The upper half of a robot cell's door needs a clear infill, so that people can watch the arm at work and nothing it throws can reach them.

The door's frame leaves an opening 1,032 mm wide and 1,164 mm high. All four sides have a slot, 8.2 mm wide and 19 mm deep, in which a rubber channel holds the infill. The frame is closed round it during assembly, so it needn't be sprung in.

Expect an item of 2 kg flung by the arm, and a person leaning or falling against the door. The hall runs from 5 to 35 °C. The door is opened by hand many times a week, so weight counts. Yearly quantity: 150.

Polycarbonate is the choice because it bends under a blow where glass or acrylic would break. A 5 mm sheet leaves 1.6 mm of rubber on each side in the 8.2 mm slot. The pane weighs 1.066 x 1.198 x 0.005 x 1,200 = 7.7 kg.

It is cut on a router with a vacuum table, to 1,066 x 1,198 mm. It needs no holes, where cracks could start.

Each edge stands 17 mm deep in its slot. To pull both upright edges out, a push would have to bow the middle by about 115 mm.

The last 2 mm of each slot stay free for rubber and for growth. Over 30 °C the height changes by 1,198 x 0.000065 x 30 = 2.3 mm, and there are 4 mm in all.

The model, in CadQuery:

```python
"""Door pane."""

import cadquery as cq

POST = 60
DOOR_BAY = 1180
RAIL_HIGH = 36
GLAZING_SLOT, GASKET_BACK = 19, 2  # the panes stand 17 deep in their slots all round, so that a push can't draw them out
MID_RAIL, TOP_RAIL = 940, 2140
PANE = 5
DOOR_GAP = 8

wide = DOOR_BAY - POST - 2 * DOOR_GAP - 2 * RAIL_HIGH + 2 * GLAZING_SLOT
high = TOP_RAIL - MID_RAIL - RAIL_HIGH + 2 * GLAZING_SLOT

result = cq.Workplane("XY").box(wide - 2 * GASKET_BACK, high - 2 * GASKET_BACK, PANE)
```
